Six rods hold a sprayer's fan duct off its back plate; air and spray leave through the gap between them. These are the upper three.
- Back plate: 3 mm steel. An M8 x 20 bolt with a 2.5 mm lock washer comes through it into the rod.
- Duct flange: 3 mm steel with a 9 mm hole, its near face 107 mm from the plate. A 3 mm tab of the nozzle pipe is clamped between rod and flange.
- Outside the flange sit a 2.5 mm lock washer and a domed M8 nut with 11 mm of thread.
- Duct, guard and the nozzle pipe with its nozzles weigh about 11 kg. With 5 g jolts, each rod takes 90 N sideways at the duct.
- The rods should block little air.
- Chemical spray. 600 a year.

The gap fixes the length: 107 mm less the 3 mm tab leaves 104 mm between shoulders. What I choose is the section. A 16 mm round bar blocks little air and has room for an M8 thread inside. At the tapped end 90 N x 104 mm = 9.4 N m makes about 25 MPa, which is little for plain S235. The weak spot is the relief groove at the root of the stud, 6.1 mm across. The 25 N m that is usual for an M8 bolt of grade 8.8 would pull it with about 16 kN, or 530 MPa, and tear it. So the domed nut must be tightened to 6 N m and no more: that pulls with 3.8 kN, about 130 MPa, and keeps the shoulder shut up to 9.6 N m.

It is turned in one piece. One end is tapped M8, 20 mm deep, and the bolt fills 14.5 mm of that. The other end is an M8 stud 18 mm long. Tab, flange and washer take 8.5 mm of it, and the remaining 9.5 mm goes into the domed nut without touching its bottom. With the stud on the rod, the fitter can hang the duct on all the rods before putting on a nut. The rods are painted against the spray.

The model, in FreeCAD:

```python
"""Upper rod."""

import FreeCAD as App
import Part
from FreeCAD import Vector

PITCH = {3: 0.5, 4: 0.7, 5: 0.8, 6: 1, 8: 1.25, 10: 1.5, 12: 1.75, 16: 2}
PLATE_X = 1162
PLATE_T = 3
DUCT_X = (1272, 1445)
ROD_D = 16
ROD_STUD = 15
TAB_T = 3


def turned(points, lead_in):
    """Revolves (diameter, z) points about z; square outside corners get a lead-in chamfer."""
    corners = [Vector(d / 2, 0, z) for d, z in points]
    section = []
    for a, b, c in zip(corners[-1:] + corners, corners, corners[1:] + corners[:1]):
        back, on = a - b, c - b
        size = min(lead_in, 0.4 * back.Length, 0.4 * on.Length)
        back.normalize()
        on.normalize()
        if b.x > 0 and size > 0.25 and back.cross(on).y > 0.999:
            section += [b + back * size, b + on * size]
        else:
            section.append(b)
    profile = Part.Face(Part.makePolygon(section + section[:1]))
    return profile.revolve(Vector(0, 0, 0), Vector(0, 0, 1), 360)


def threaded_end(size, shoulder, length, way=1, pitch=None):
    """Points of a threaded end, from its shoulder through the relief groove to the tip."""
    pitch = pitch or PITCH[size]
    root, relief = size - 1.5 * pitch, shoulder + way * (4 if pitch > 1.5 else 3)
    return [
        (root, shoulder),
        (root, relief),
        (size, relief + way * 0.75 * pitch),
        (size, shoulder + way * (length - 0.75 * pitch)),
        (root, shoulder + way * length),
    ]


def tapped_end(size, face, depth, way):
    """Points of a blind tapped hole on the axis, from its mouth to the drill's point."""
    core, floor = round(size - PITCH[size] + 0.01, 1), face + way * (depth + 4 * PITCH[size])
    return [
        (size, face),
        (size, face + way * depth),
        (core, face + way * (depth + 0.1)),
        (core, floor),
        (0, floor + way * 0.3 * core),
    ]


PLATE_BACK = PLATE_X + PLATE_T
length = DUCT_X[0] - PLATE_BACK - TAB_T

tip = DUCT_X[0] - PLATE_BACK + ROD_STUD
spacer = turned([*tapped_end(8, 0, 20, 1)[::-1], (ROD_D, 0), (ROD_D, length), *threaded_end(8, length, tip - length), (0, tip)], 0.5)

result = spacer
Part.show(result)
```
